Two ball bearings, 30 x 37 x 4, carry the output of a robot joint side by side. Design the piece that holds their outer rings.

Heights run forward from the front face of the ring gear, on which the piece and the rings both stand. The bearings fill 0 to 8. The housing around them has a 46 mm bore and ends at 11.2; nothing fixed may stand further out. The output flange turns inside: 32 mm across at 8, and 33.5 from 8.3 forward. Behind the ring gear the housing has eight M2.5 threads on a 40.5 mm circle, from 7.3 to 11.5 behind the datum, with clear holes through the gear.

The pair carries up to 1,413 N radially and 225 N axially, both static. The output gears run off this centre. Range -20 to 80 °C, 1,500 a year.

What matters is that the bearings sit true to the housing. The 45.99 mm outside and the 37.02 mm bearing seat are therefore turned in one chucking, from 6061-T6. The outside has 0.01 mm of play in the bore; the seat leaves room for retaining compound.

A shoulder at 8 mm stops the rings. It is relieved to 35.2 mm, so it touches the outer ring but not the seal, then narrows to 34 mm. That leaves 0.25 mm round the turning flange.

Eight M2.5 x 20 screws go through piece and gear into the housing, and clamp all three. Their heads lie in 4.7 mm counterbores, 2.6 deep, just below the front face. Room is tight here: about 0.4 mm of wall is left between screw holes and bearing seat, and again outside the counterbores.

CAD program (OpenSCAD, mm):

```openscad
// Bearing retainer, built about the joint's axis; the brief's datum, the front face of the ring gear, lies at z = 21.8 (RING_FRONT).

$fn = 192;
eps = 0.01;

EDGE = 0.3;  // edge break and lead-in
LEAD_IN = 0.5;  // at seats that are entered blind
SLIP_PLAY = 0.02;
PILOT_PLAY = 0.01;  // across the diameter, between the outside and the housing's bore
BOSS_FRONT = 33;
GEARBOX_D = 46;
RING_FRONT = 21.8;
OUTPUT_BEARING = [30, 37, 4];  // 6706, side by side: no larger ring fits inside the retainer's screws
OUTPUT_BEARINGS = 2;
RETAINER_BORE = 34;
RETAINER_SCREWS = 8;
RETAINER_CIRCLE = 40.5;
RETAINER_SINK_D = 4.7;
RETAINER_SINK = 2.6;
RETAINER_EDGE = 0.1;
RETAINER_HOLE_D = 2.7;
RETAINER_RELIEF_D = 35.2;
OUTPUT_SHOULDER = RING_FRONT + OUTPUT_BEARINGS * OUTPUT_BEARING[2];

module retainer_section() {
    bore = RETAINER_BORE / 2;
    seat = (OUTPUT_BEARING[1] + SLIP_PLAY) / 2;
    outside = (GEARBOX_D - PILOT_PLAY) / 2;

    polygon([
        [bore, BOSS_FRONT],
        [bore, OUTPUT_SHOULDER + EDGE],
        [RETAINER_RELIEF_D / 2, OUTPUT_SHOULDER],
        [seat, OUTPUT_SHOULDER],
        [seat, RING_FRONT + EDGE],
        [seat + EDGE, RING_FRONT],
        [outside - LEAD_IN, RING_FRONT],
        [outside, RING_FRONT + LEAD_IN],
        [outside, BOSS_FRONT - RETAINER_EDGE],
        [outside - RETAINER_EDGE, BOSS_FRONT]
    ]);
}

module screw_hole() {
    translate([0, 0, RING_FRONT - eps])
        cylinder(d = RETAINER_HOLE_D, h = BOSS_FRONT - RING_FRONT + 2 * eps, $fn = 96);
    translate([0, 0, BOSS_FRONT - RETAINER_SINK])
        cylinder(d = RETAINER_SINK_D, h = RETAINER_SINK + eps, $fn = 96);
}

difference() {
    rotate_extrude() retainer_section();
    for (k = [0 : RETAINER_SCREWS - 1])
        rotate([0, 0, k * 360 / RETAINER_SCREWS])
            translate([RETAINER_CIRCLE / 2, 0, 0])
                screw_hole();
}
```
